Totes 600 mm long slide sideways across a roller bed, and this fence at the rear keeps them in line; they may arrive 50 mm off and push outward with 300 N at 715 mm above the floor. It stands on a 2 mm steel shelf, top at 685, that reaches from 307 to 403 mm behind the vehicle's centre and has M4 nuts 352 behind it at 130 left, 40 right and 130 right, and 366 behind it at 209 to each side. The totes' undersides run at 699, and a cover closes the space behind the fence from 339 mm back at 720.5 up. One per vehicle, 100 a year.

Totes rub along this face all day, which would wear through paint, so I use bare polished 304. It is 3 mm thick, laser-cut and bent.

The face stands 338 mm from the centre, 38 mm clear of a centred tote. At each end a 72 mm wing flares by 20° and adds 25 mm, so a tote 50 mm off line still enters. The top is at 720 mm, 21 mm above the tote's underside, and the wings' upper corners are rounded to 25 mm.

A foot folds back 22 mm under the straight part, and each wing has a short foot of its own, since one fold can't follow the bend. The push makes 300 x 30 = 9 N m about the foot's rear edge. The three middle screws are 8 mm inside that edge, so each holds 9,000 / 8 / 3 = 375 N, which is modest for M4. A notch is cut in the top at each bend.

CAD program (CadQuery, mm):

```python
"""Rear guide."""

import math
import cadquery as cq

PANEL, RAIL = 2, 3
CLEAR = {4: 4.5}
BAND_TOP = 687
SHELF_TOP = BAND_TOP - PANEL
GUIDE_X, GUIDE_Y, GUIDE_TOP, GUIDE_T, WING_L, WING_ANGLE = 338, 172, 720, RAIL, 72, 20
GUIDE_SCREW_X, GUIDE_SCREW_Y = 352, (-130, 40, 130)
GUIDE_FOOT, WING_FOOT, WING_NOTCH = 22, (32, 56), (7, 9)  # each wing has a foot with one screw, and a notch where it is bent
EYE_Y = 166
BOTH = (-1, 1)


def sin(angle):
    return math.sin(math.radians(angle))


def cos(angle):
    return math.cos(math.radians(angle))


def on_wing(side, distance, out=0):
    """A point so far along a guide's wing from its bend, and so far behind its face."""
    return (GUIDE_X + distance * sin(WING_ANGLE) + out * cos(WING_ANGLE), side * (GUIDE_Y + distance * cos(WING_ANGLE) - out * sin(WING_ANGLE)))


def flange(body, a, b, length, t):
    """Folds a flange, with its reliefs, from the lower edge a to b of a panel's outer face. It points to the right of a to b."""
    a, b = cq.Vector(*a, SHELF_TOP), cq.Vector(*b, SHELF_TOP)
    run = b - a
    plane = cq.Plane(origin=a, xDir=(0, 0, 1), normal=run)
    relief = (
        cq.Workplane(plane)
        .workplane(offset=-t)
        .moveTo(-t, -t)
        .rect(3.5 * t, 3 * t, centered=False)
        .extrude(run.Length + 2 * t)
    )
    fold = (
        cq.Workplane(plane)
        .moveTo(0, length)
        .lineTo(0, 2 * t)
        .tangentArcPoint((2 * t, 0), relative=False)
        .lineTo(3 * t, 0)
        .lineTo(3 * t, t)
        .lineTo(2 * t, t)
        .tangentArcPoint((t, 2 * t), relative=False)
        .lineTo(t, length)
        .close()
        .extrude(run.Length)
    )
    return body.cut(relief).union(fold)


tip_y = GUIDE_Y + WING_L * cos(WING_ANGLE)
bend_y = GUIDE_Y - GUIDE_T * math.tan(math.radians(WING_ANGLE / 2))
face = [on_wing(1, WING_L), (GUIDE_X, GUIDE_Y), (GUIDE_X, -GUIDE_Y), on_wing(-1, WING_L)]
back = [on_wing(-1, WING_L, GUIDE_T), (GUIDE_X + GUIDE_T, -bend_y), (GUIDE_X + GUIDE_T, bend_y), on_wing(1, WING_L, GUIDE_T)]

guide = cq.Workplane("XY", origin=(0, 0, SHELF_TOP)).polyline(face + back).close().extrude(GUIDE_TOP - SHELF_TOP)
guide = guide.edges("|Z").filter(lambda e: abs(e.Center().x - GUIDE_X - GUIDE_T) < 0.1).fillet(GUIDE_T)
guide = guide.edges("|Z").edges("<X").fillet(2 * GUIDE_T)
guide = guide.edges(">Z").filter(lambda e: abs(e.Center().y) > tip_y - GUIDE_T).fillet(25)

guide = flange(guide, (GUIDE_X, -EYE_Y), (GUIDE_X, EYE_Y), GUIDE_FOOT, GUIDE_T)
for s in BOTH:
    guide = flange(guide, *(on_wing(s, at) for at in WING_FOOT[::s]), GUIDE_FOOT, GUIDE_T)
    half, deep = WING_NOTCH[0] / 2, WING_NOTCH[1]
    notch = [*((GUIDE_X + out, s * (GUIDE_Y - half)) for out in (-1, 2 * GUIDE_T)), *(on_wing(s, half, out) for out in (2 * GUIDE_T, -1))]
    guide = guide.cut(cq.Workplane("XY", origin=(0, 0, GUIDE_TOP)).polyline(notch).close().extrude(-deep))

guide_screws = [*((GUIDE_SCREW_X, y) for y in GUIDE_SCREW_Y),
                *(on_wing(s, sum(WING_FOOT) / 2, GUIDE_SCREW_X - GUIDE_X) for s in BOTH)]
guide = guide.cut(
    cq.Workplane("XY", origin=(0, 0, SHELF_TOP)).pushPoints(guide_screws).circle(CLEAR[4] / 2).extrude(GUIDE_T)
)

result = guide
```
